- Job: gives a removable electronics tray three screw points on one side of a drone's frame. The same piece must serve left and right.
- Datum: the middle one of three square holes in a longeron, and the tray's top face. All in mm.
- Longeron: an upright plate 2 thick, with holes 8.2 square, their corners rounded to 1.5, at −144, 0 and +144 along it. Their lower edges lie 0.1 below the tray's top face.
- The tray comes up from below and takes M3 screws, in holes of 3.4, 6.5 inside the longeron's inner face. Their threads must last through repeated removal.
- A circuit board lies 10 above the tray and comes up with it. It runs from −139 to −35 along the longeron, and its edge is 5 inside the longeron's inner face.
- Outside the longeron, bulkheads stand at −152 and +158.
- Load: 12 N over six such points at 3 g, plus the screws' tightening.
- Inside a closed bay. 120 a year.

Three loose blocks would have to be lined up one by one. A single strip with three lugs places all of them in the longeron's holes and is glued on from outside. At 120 a year I print it in PA12, as lugs and strip then come out in one piece without tooling.

The strip is 300 × 12 × 1.5 mm and laps each hole by about 2 mm above and below. It is symmetrical about its middle lug, so it turns round for the other side, and it ends 2 mm short of the nearer bulkhead.

The middle lug is 8 mm square, with 0.1 mm of glue all round, and the outer ones are 7.2 mm along the strip and 8 mm high. All reach 11 mm past the longeron's inner face. Their height stays 2 mm under the board, which passes the lug at −144 with 1.4 mm to spare as the tray comes up. Each takes a brass M3 insert in a 4 mm hole, with 1.6 mm of nylon or more on either side, since a thread cut in nylon would wear. The 2 N on each lug is far less than the screw's own pull.

Printed PA12 holds about ±0.3%, which is ±0.43 mm at the outer lugs. At 8 mm they would have only 0.1 mm of room in the longeron's holes, and the strip might not go in. So they are 7.2 mm along the strip, which gives them 0.5 mm and leaves 1.6 mm of nylon on either side of the insert there. Their screws have only 0.2 mm in the tray's round holes, so I ask the tray's designer to make its outer holes slots, 4 mm long along the strip; the screws then have 0.5 mm too.

CAD program (build123d, mm):

```python
"""Tray rail. It lies on the longeron's outside, about its middle lug. The lugs reach through, and the avionics tray is screwed up against them.
x = 0 is the drone's middle plane, 53 from the middle of the longeron's thickness; y = 0 is the middle lug, and z = 0 the tray's top face."""

from build123d import *

GLUE = 0.1  # bond line
PLATE = 2
LONGERON_X = 53
TRAY_LUG = 8
OUTER_LUG_W = 7.2  # along the strip: room for the print's error in length
TRAY_LUG_X = 45.5
TRAY_LUG_YS = (-19, 125, 269)
CUT = Mode.SUBTRACT


def rod(d, start, end):
    way = Vector(end) - Vector(start)
    return Solid.make_cylinder(d / 2, way.length, Plane(start, z_dir=way))


def post(d, z0, z1, x=0, y=0):
    return rod(d, (x, y, z0), (x, y, z1))


def pad(width, length, radius, z0, z1, x=0, y=0):
    """An upright block with round corners."""
    outline = Face(Wire.make_rect(width, length, Plane((x, y, z0))))
    return Solid.extrude(outline.fillet_2d(radius, outline.vertices()), (0, 0, z1 - z0))


M3_INSERT = 4


def tenon(width, height, x0, x1, y, z):
    """A bar along x with round edges."""
    return Pos(0, y, z) * Rot(0, 90, 0) * pad(height, width, 1.5, x0, x1)


back, reach = LONGERON_X + PLATE / 2 + GLUE, TRAY_LUG_YS[2] - TRAY_LUG_YS[1]
with BuildPart() as rail:
    add(tenon(2 * reach + TRAY_LUG + 4, TRAY_LUG + 4, back, back + 1.5, 0, TRAY_LUG / 2))
    add([tenon(width, TRAY_LUG, TRAY_LUG_X - 4.5, back + 1, y, TRAY_LUG / 2) for y, width in ((-reach, OUTER_LUG_W), (0, TRAY_LUG), (reach, OUTER_LUG_W))])
    add([post(M3_INSERT, 0, TRAY_LUG, TRAY_LUG_X, y) for y in (-reach, 0, reach)], mode=CUT)

result = rail.part
```
